One of these goes on each end of a stator stack, 8,000 a year, the same part at both ends. It keeps the coils off the iron and holds their ends in shape at about 100 °C, on a 220 V supply.

The stack has a 21 mm bore and 12 teeth, 2.6 mm wide. Its slots run from radius 11.4 to 16.7 mm, with 1.6 mm mouths. Four 1.3 mm holes lie at radius 17.6 mm, every 90° from a tooth. Slot liners of 0.2 mm film run past the iron and need backing. The coils build up to 2.6 mm above the face they lie on at radius 15.9 mm and 1.5 mm at the bore.

Round it is a 37 mm bore at one end of the stack and a 38 mm bore at the other. At the wider end a circuit board rests on it, 6.5 mm from the iron, and is soldered to knurled 0.7 × 5 mm pins at radius 17.1 mm, behind the teeth. Winding ends are wrapped round these pins.

The plate repeats the stack's slots in 2.5 mm of PBT-GF30, so the teeth carry on in plastic, the liners are backed to their ends, and 2.5 mm of surface lies between copper and iron. At 8,000 a year moulding is the plain choice, and flame-rated PBT stands the heat.

A rim 1.1 mm thick and 4 mm high holds the coils outward and carries the board. Cheeks 3 mm high at the bore keep the turns out of the rotor's way. The outside is 36.6 mm, free in the 37 mm bore.

Twelve bosses behind the teeth have 0.62 mm sockets for the knurled pins. The rim is cut 1.2 mm lower at each, which gives room to wrap the wire under the board. Four pegs, 1.5 mm long, locate the part on the stack. The rim and bosses are drafted 0.5°.

CAD program (build123d, mm):

```python
"""Coil former. Carries the teeth on from z = 0 and backs the liners' ends; cheeks and wall keep the coil ends, the bosses take terminal pins."""

import math
from build123d import *

SLOTS = 12
STATOR_BORE = 21
HALF_SLOT = math.radians(180 / SLOTS)
TOOTH_W, SLOT_MOUTH, SLOT_TOP, SLOT_FLOOR, SLOT_R = 2.6, 1.6, 11.4, 16.7, 0.4
PEGS = 4
PEG_CIRCLE = 35.2
PEG_D = 1.2
PEG_L = 1.5
FORMER_D, FORMER_BORE, FORMER_T, FORMER_WALL, FORMER_H, CHEEK_H, MOULD_DRAFT = 36.6, 21.1, 2.5, 1.1, 4, 3, 0.5
PIN_CIRCLE = 34.2
PIN_BOSS = 2.3
PIN_DEPTH = 2.2
PIN_SOCKET = 0.62
WRAP_W, WRAP_H = 3, 1.2  # room to wrap the winding's ends round the pins
UP = (Align.CENTER, Align.CENTER, Align.MIN)
DOWN = (Align.CENTER, Align.CENTER, Align.MAX)


def slope(degrees):
    return math.tan(math.radians(degrees))


def polar(radius, angle):
    return radius * math.cos(math.radians(angle)), radius * math.sin(math.radians(angle))


def on_circle(diameter, angles):
    return [polar(diameter / 2, a) for a in angles]


def outline(points):
    """A sketch through (x, y) or (x, y, radius) corners."""
    with BuildSketch(mode=Mode.PRIVATE) as sketch:
        Polygon(*[p[:2] for p in points], align=None)
        for radius in sorted({p[2] for p in points if len(p) > 2 and p[2]}):
            spots = [p[:2] for p in points if len(p) > 2 and p[2] == radius]
            fillet([v for v in sketch.vertices() if any(math.dist((v.X, v.Y), s) < 1e-6 for s in spots)], radius)
    return sketch.sketch


def half_section(points):
    """A sketch to revolve about z, through (diameter, z) or (diameter, z, radius) corners."""
    return Plane.XZ * outline([(p[0] / 2, *p[1:]) for p in points])


def flank(x, tooth=TOOTH_W):
    """Half the width of a slot at x along its middle."""
    return x * math.tan(HALF_SLOT) - tooth / 2 / math.cos(HALF_SLOT)


SLOT_HALF = [(STATOR_BORE / 2 - 1, SLOT_MOUTH / 2), (SLOT_TOP, SLOT_MOUTH / 2), (SLOT_TOP, flank(SLOT_TOP), SLOT_R), (SLOT_FLOOR, flank(SLOT_FLOOR), SLOT_R)]
SLOT_OUTLINE = [(p[0], -p[1], *p[2:]) for p in SLOT_HALF] + SLOT_HALF[::-1]
TOOTH_ANGLES = [360 / SLOTS * k for k in range(SLOTS)]
SLOT_ANGLES = [a + 180 / SLOTS for a in TOOTH_ANGLES]
PEG_ANGLES = [360 / PEGS * k for k in range(PEGS)]


def slotted(outside, bore):
    with BuildSketch(mode=Mode.PRIVATE) as sketch:
        Circle(outside / 2)
        Circle(bore / 2, mode=Mode.SUBTRACT)
        with PolarLocations(0, SLOTS, SLOT_ANGLES[0]):
            add(outline(SLOT_OUTLINE), mode=Mode.SUBTRACT)
    return sketch.sketch


with BuildPart() as former:
    with BuildSketch():
        add(slotted(FORMER_D, FORMER_BORE))
    extrude(amount=FORMER_T)
    top, lean = FORMER_T + FORMER_H, 2 * FORMER_H * slope(MOULD_DRAFT)
    inside = FORMER_D - 2 * FORMER_WALL
    revolve(half_section([(inside, FORMER_T), (FORMER_D, FORMER_T), (FORMER_D - lean, top), (inside + lean, top)]), Axis.Z)
    with BuildSketch(Plane.XY.offset(FORMER_T)):
        add(slotted(2 * SLOT_TOP, FORMER_BORE))
    extrude(amount=CHEEK_H)
    with Locations((0, 0, FORMER_T)), PolarLocations(PIN_CIRCLE / 2, SLOTS):
        Cone(PIN_BOSS / 2, (PIN_BOSS - lean) / 2, FORMER_H, align=UP)
    with Locations((0, 0, top - WRAP_H)), PolarLocations(PIN_CIRCLE / 2, SLOTS):
        Box(2 * WRAP_W, WRAP_W, WRAP_H, align=UP, mode=Mode.SUBTRACT)
        Cylinder(PIN_SOCKET / 2, PIN_DEPTH, align=DOWN, mode=Mode.SUBTRACT)
    with Locations(*on_circle(PEG_CIRCLE, PEG_ANGLES)):
        Cone(PEG_D / 2 - 0.05, PEG_D / 2, PEG_L, align=DOWN)

result = former.part
```
